We need the block that joins a landing leg to a drone's frame: two per aircraft, 120 a year.

Measure from the aircraft's centre, x outboard and z up, with y fore and aft. The frame's flat underside is at z = -26. Four M4 screws come down through it at x = 97 and 117, y = ±10, and stand out 8 mm. The leg is a 25 mm tube whose axis slopes 35 degrees down and outboard. Its upper end is at x = 116, z = -54. It has a fore-and-aft hole for an M4 bolt 20 mm from that end, and must come out for repair.

A battery box reaches x = 87, so stay outboard of it. In a hard landing the skid, at x = 396, pushes up with 600 N. The block is outdoors, and every gram counts.

A 600 N push with a long lever has to pass into four small screws. About the block's outer edge, at x = 124, the moment is 600 x 272 = 163 N m. With the screws 27 and 7 mm from that edge, the inner pair takes about 2.8 kN each. That needs real thread depth in strong metal, so the block is milled from 6061-T6 plate, with M4 threads 9.5 mm deep that take all 8 mm of screw.

The outline is cut in one plane, 31 mm thick. The leg's socket is then bored at 35 degrees: 25.15 mm wide, a close slide for the tube, and 36.5 mm deep. This leaves 2.9 mm of wall at each side. A 4.2 mm cross hole takes the leg's bolt, so the leg comes out without disturbing the frame screws.

An 8 mm radius eases the inside corner where the socket leaves the block. A 14 mm hole behind the socket takes out weight, with about 8 mm of metal left between the two.

The model, in FreeCAD:

```python
"""Leg hardpoint."""

import math
import FreeCAD as App
import Part
from FreeCAD import Vector

ARM_Z = 430                                  # arm plane above the floor
PLATE_T = 2
PLATE_Z = 24
PLATE_TOP = PLATE_Z + PLATE_T
LEG_D = 25
LEG_ROOT = (116, 376)
LEG_SLOPE = 35
LEG_GRIP, LEG_BOLT, HARD_W, HARD_X = 36, 20, 31, (90, 124)
HARD_SCREWS = [(x, y) for x in (97, 117) for y in (-10, 10)]
HARD_BORE = LEG_D + 0.15
HARD_DEPTH = LEG_GRIP + 0.5
LEG_BOLT_HOLE = 4.2
HARD_EYE, HARD_EYE_D = (102, -47), 14        # lightening hole
PITCH = {3: 0.5, 4: 0.7}
Y = Vector(0, 1, 0)
Z = Vector(0, 0, 1)


def outline(points, y=0):
    corners = [Vector(x, y, z) for x, z in points]
    return Part.Face(Part.makePolygon(corners + corners[:1]))


def holes(shape, places, d, depth, out=Z):
    return shape.cut([Part.makeCylinder(d / 2, depth, place, out * -1) for place in places])


def drilled(shape, places, d, depth):
    """Blind holes that end in the drill's point."""
    profile = outline([(0, 0), (d / 2, 0), (d / 2, -depth), (0, -depth - 0.3 * d)])
    tool = profile.revolve(Vector(0, 0, 0), Z, 360)
    return shape.cut([tool.translated(place) for place in places])


def tapped(shape, places, d, depth):
    shape = drilled(shape, places, d - PITCH[d], depth + 3 * PITCH[d])
    return holes(shape, places, d, depth)


HARD_TAP_DEPTH = 9.5


def heading(angle):
    return Vector(math.cos(math.radians(angle)), 0, -math.sin(math.radians(angle)))


LEG_START = Vector(LEG_ROOT[0], 0, LEG_ROOT[1])
LEG_WAY = heading(LEG_SLOPE)
HARD_FLOOR = LEG_START - Z * ARM_Z
HARD_MOUTH = HARD_FLOOR + LEG_WAY * LEG_GRIP
HARD_BOLT = HARD_FLOOR + LEG_WAY * LEG_BOLT
HARD_TAPS = [Vector(x, y, -PLATE_TOP) for x, y in HARD_SCREWS]


def hardpoint_profile():
    up, half = heading(LEG_SLOPE - 90), HARD_W / 2
    nose, chin = HARD_MOUTH + up * half, HARD_MOUTH - up * half
    back = lambda point, x: point + LEG_WAY * ((x - point.x) / LEG_WAY.x)
    points = [back(nose, HARD_X[1]), nose, chin, back(chin, HARD_X[0] + 8), Vector(HARD_X[0], 0, -46)]
    return [(HARD_X[0], -PLATE_TOP), (HARD_X[1], -PLATE_TOP)] + [(p.x, p.z) for p in points]


profile = hardpoint_profile()
hard = outline(profile, -HARD_W / 2).extrude(Y * HARD_W)
corner = Vector(profile[2][0], 0, profile[2][1])
hard = hard.makeFillet(8, [e for e in hard.Edges if (e.CenterOfMass - corner).Length < 0.01])
hard = holes(hard, [HARD_MOUTH], HARD_BORE, HARD_DEPTH, LEG_WAY)
hard = holes(hard, [Vector(HARD_EYE[0], HARD_W / 2, HARD_EYE[1])], HARD_EYE_D, HARD_W, Y)
hard = holes(hard, [HARD_BOLT + Y * (HARD_W / 2)], LEG_BOLT_HOLE, HARD_W, Y)
hard = tapped(hard, HARD_TAPS, 4, HARD_TAP_DEPTH)

result = hard
Part.show(result)
```
